The battery gauge of a floor scrubber shows through the steel switch panel on its handle console, and this part keeps water out of the panel's holes while the lamps stay visible. Seven holes of 4.2 mm lie on one straight line: five for lamps at 10 mm pitch about the middle, and one at 45 mm to either side that holds a spacer flush with the surface. The frames of the switches begin 9 mm to one side of that line, the panel is flat and zinc plated, operators wipe it with alkaline cleaner, and 2,000 are needed a year.

One strip over all seven holes seals them at once and needs no screws. I cut it from clear self-adhesive PET film, 0.5 mm thick, on a steel-rule die. The film is stiff enough to bridge 4.2 mm holes without dimpling under a finger, and so thin that a cloth runs over its edge.

Adhesive seals by the width of its land. The strip is 16 mm wide and 106 long, which leaves 5.9 mm of film beyond the holes at the sides and at both ends alike. To the switch frames 1 mm stays free, so the film lies flat.

The corners have a radius of 3 mm, because a sharp corner is where wiping would start to peel it.

CAD program (OpenSCAD, mm):

```openscad
// Gauge window. Clear, self-adhesive film that seals the holes of the lamps and standoffs.

$fn = 96;

film_t = 0.5;
gauge = [20, 100];

linear_extrude(film_t)
    offset(r = 3)
        offset(delta = -3)
            square([16, gauge[1] + 6], center = true);
```
